Two of these bell cranks per gripper, 20,000 a year, turn a piston's push into finger travel at right angles. From the pivot, a fixed 2.01 mm shaft across a 2.5 mm wide slot with its floor 3.3 mm behind and the finger guide 2.9 mm ahead, a 1.5 mm cross pin moves on a straight line 5.6 mm to one side, from 1.3 mm behind the pivot to 0.8 mm ahead; the finger's socket, 1.64 mm along the travel, 1.8 mm wide with 0.2 mm corner radii and 2 mm deep, opens 4.7 mm ahead and moves from 1.25 mm inward to 0.75 mm outward. The pin sits in a 0.9 mm blade on the slot's mid-plane and the opposite lever uses its other half, while the way to the socket is a window 2.2 mm wide. Loads reach 10.2 N at the pin and 11 N at the socket, with grease only.

Small, stepped and loaded on three rubbing surfaces, this suits metal injection moulding in 420, hardened. Pivot, fork and tip are cut before hardening, with 0.04 mm of play each to cover the scatter.

The hub is 2.35 mm thick in the 2.5 mm slot, with a 2.05 mm bore. The fork arm keeps that thickness for 2.9 mm, then thins to a 0.65 mm leaf on one side, clear of the blade and of the opposite lever. Turned over, the same part serves the other hand. The fork is 1.54 mm wide, and at its steepest a prong sees about 10.2 N × 0.66 mm / 0.096 mm³ = 70 MPa.

The other arm ends in a round tip, 1.6 mm across, 5.4 mm from the pivot, so it can roll and slide a little in the socket as the lever swings 21°. It is 1.2 mm thick and bears on the socket's 1.4 mm flat, between the corner radii. The arm widens toward the hub.

CAD program (CadQuery, mm):

```python
"""Lever."""

import cadquery as cq

PIN_D = 1.5
SHAFT_D = 2.01
LEVER_T, HUB_D, HUB_FLAT, LEVER_FILLET, BORE_CHAMFER = 2.35, 3.8, 1.75, 0.3, 0.2
ARM_H, ARM_FULL, LEAF_T, FORK_END, FORK_ROOT = 3.2, 2.9, 0.65, 6.8, 5.5
TIP_REACH, TIP_D, TIP_T, TIP_NECK, TIP_ROOT = 5.4, 1.6, 1.2, 0.9, 2.8  # the tip bears on the flat of its socket, between the corner radii
LEVER_PLAY = 0.04  # at pivot, fork and tip, which are hardened at size; the grip takes it up to one side
LEVER_BORE = SHAFT_D + LEVER_PLAY
FORK_W = PIN_D + LEVER_PLAY
stock = 0.0

lever = (
    cq.Workplane("XY")
    .circle(HUB_D / 2)
    .extrude(LEVER_T / 2, both=True)
    .cut(cq.Workplane("XY", origin=(HUB_FLAT, 0, 0)).box(HUB_D, HUB_D, 2 * LEVER_T, centered=(False, True, True)))
    .union(cq.Workplane("XY", origin=(-ARM_FULL, 0, 0)).box(ARM_FULL, ARM_H, LEVER_T, centered=(False, True, True)))
)

fork_plane = cq.Plane(origin=(-FORK_END, 0, -LEVER_T / 2))
slot_w = FORK_W - 2 * stock
slot = cq.Workplane(fork_plane).slot2D(2 * (FORK_END - FORK_ROOT) + slot_w, slot_w).extrude(LEAF_T)
leaf = (
    cq.Workplane(fork_plane)
    .box(FORK_END, ARM_H, LEAF_T, centered=(False, True, False))
    .cut(slot)
    .edges("|Z")
    .edges("<X")
    .fillet(LEVER_FILLET)
)

neck_y = TIP_REACH - TIP_D / 4
tip = cq.Workplane("XY").center(0, TIP_REACH).circle((TIP_D + stock) / 2).extrude(TIP_T / 2, both=True)
arm = (
    cq.Workplane("XY")
    .polyline([(-TIP_ROOT / 2, 0), (TIP_ROOT / 2, 0), (TIP_NECK / 2, neck_y), (-TIP_NECK / 2, neck_y)])
    .close()
    .extrude(TIP_T / 2, both=True)
    .union(tip)
    .edges("|Z")
    .edges(cq.selectors.BoxSelector((-TIP_D, TIP_REACH - TIP_D, -TIP_T), (TIP_D, neck_y, TIP_T)))
    .fillet(LEVER_FILLET)
)

lever = lever.union(leaf).union(arm)
for side in (">Z", "<Z"):
    lever = (
        lever.faces(side)
        .workplane(origin=(0, 0, 0))
        .cskHole(LEVER_BORE - 4 * stock, LEVER_BORE + 2 * BORE_CHAMFER, 90, depth=LEVER_T)
    )

result = lever
```
